In a two-axis camera gimbal, this arm joins the roll motor behind the camera to the tilt motor beside it. The datum is the camera's centre: x forward, y to the side, z up.

What it must do:
- Bolt to the roll motor's turning face at x = -37, which looks forward. The axis runs along x through y = 10, z = 0.
- Carry the tilt motor on the face at y = 40. Its axis runs along y through x = 0, z = 0.
- Both motors have four M2.5 threads on a 16 mm circle, at 45° to the axes.
- Hold an M2.5 stop screw 17 mm from each axis: at y = 27 for roll and x = -17 for tilt, both at z = 0.
- Clear the camera and its holder, which sweep up to 32.2 mm behind the tilt axis.
- Carry 0.2 kg and 0.06 N m without shaking.

One per aircraft, 30 a year.

Two motor faces at right angles suggest one strip with one bend. It is laser cut from 2 mm 5052-H32, which bends cold at an inside radius of 2 mm, and is then anodised.

The strip is 24 mm wide and stands on edge. The weight therefore bends both legs across their width, not their thickness. What remains is a twist in both legs, the greater in the rear one: 2 N x 37 mm over a 24 x 2 mm section gives about 2 MPa.

The rear leg's front face lies at x = -35, 2.8 mm behind the sweep. Button heads take 1.4 mm of that.

Each leg has four 2.9 mm holes for its motor, an 8 mm hole on the axis and one 2.9 mm hole for the stop screw. The stop holes lie on the bend's side of each axis, where the strip runs on anyway, so the ends can be rounded off close to the motors.

CAD program (build123d, mm):

```python
"""Roll arm. Its origin is the camera's centre."""

from math import cos, radians, sin
from build123d import *

CLEAR = {2: 2.4, 2.2: 2.6, 2.5: 2.9, 3: 3.4}  # clearance holes by screw size
GIMBAL_T = 2
GIMBAL_H = 12
GIMBAL_PCD = 16
GIMBAL_HOLES = [(GIMBAL_PCD / 2 * cos(radians(a)), GIMBAL_PCD / 2 * sin(radians(a))) for a in range(45, 360, 90)]
TILT_Y, ROLL_X = 28, -37  # rotor faces, from the camera's centre
ROLL_Y = 10  # the roll axis passes through the centre of mass of all that it carries
STOP_R = 17
STOP_SLOT = 3.2
ARM_W = 24


def figure(points, plane=Plane.XY, radius=0):
    """A flat outline through the points, its corners rounded."""
    area = sum(a[0] * b[1] - a[1] * b[0] for a, b in zip(points, points[1:] + points[:1]))
    with BuildSketch(plane) as sketch:
        Polygon(*(points if area > 0 else points[::-1]), align=None)
        if radius:
            fillet(sketch.vertices(), radius)
    return sketch.sketch


def about(size):
    return -size / 2, size / 2


def bent_angle(corner, legs, t, plane, span):
    """The section of a sheet bent square, inside radius t: its outer corner, and how far each leg reaches (signed)."""
    (u, v), (a, b) = corner, legs
    du, dv = t * a / abs(a), t * b / abs(b)
    with BuildSketch(plane.offset(span[0])) as section:
        add(figure([(u, v), (u + a, v), (u + a, v + dv), (u + du, v + dv), (u + du, v + b), (u, v + b)]))
        for point, radius in (((u, v), 2 * t), ((u + du, v + dv), t)):
            fillet(section.vertices().sort_by_distance((*point, 0))[0], radius)
    return section.sketch


def stop_slot(start, end):
    """The arc in which a stop screw runs, a degree longer than the axis's range at each end."""
    with BuildSketch() as slot:
        SlotArc(Edge.make_circle(STOP_R, start_angle=start - 1, end_angle=end + 1), STOP_SLOT)
    return slot.sketch


def motor_face(outline, slot=None, stop=None):
    """An upright of the gimbal about its motor's axis: the motor's four screws, and a stop slot or the hole of a stop screw."""
    with BuildSketch() as face:
        add(outline)
        with Locations(*GIMBAL_HOLES):
            Circle(CLEAR[2.5] / 2, mode=Mode.SUBTRACT)
        Circle(4, mode=Mode.SUBTRACT)
        if slot:
            add(stop_slot(*slot), mode=Mode.SUBTRACT)
        if stop:
            with Locations(stop):
                Circle(CLEAR[2.5] / 2, mode=Mode.SUBTRACT)
    return face.sketch


def tongue(width, start, end, radius):
    """A strip along y whose far end is rounded."""
    with BuildSketch() as strip:
        with Locations((0, (start + end) / 2)):
            Rectangle(width, end - start)
        fillet(strip.vertices().group_by(Axis.Y)[-1], radius)
    return strip.sketch


BEND = 2 * GIMBAL_T  # from an outer corner to the end of its bend
ELBOW_Y = TILT_Y + GIMBAL_H + GIMBAL_T  # outside of the roll arm's side leg


def roll_arm_leg(reach, stop):
    """Drawn along y, from the bend up to its motor's axis at the origin."""
    return motor_face(tongue(ARM_W, BEND - reach, ARM_W / 2, ARM_W / 2 - 1), stop=(0, -stop))


with BuildPart() as arm:
    extrude(bent_angle((ROLL_X, ELBOW_Y), (BEND + 1, -BEND - 1), GIMBAL_T, Plane.XY, about(ARM_W)), ARM_W)
    extrude(Plane((ROLL_X, ROLL_Y, 0), (0, 0, 1), (1, 0, 0)) * roll_arm_leg(ELBOW_Y - ROLL_Y, STOP_R), GIMBAL_T)
    extrude(Plane((0, ELBOW_Y - GIMBAL_T, 0), (0, 0, 1), (0, 1, 0)) * roll_arm_leg(-ROLL_X, STOP_R), GIMBAL_T)

result = arm.part
```
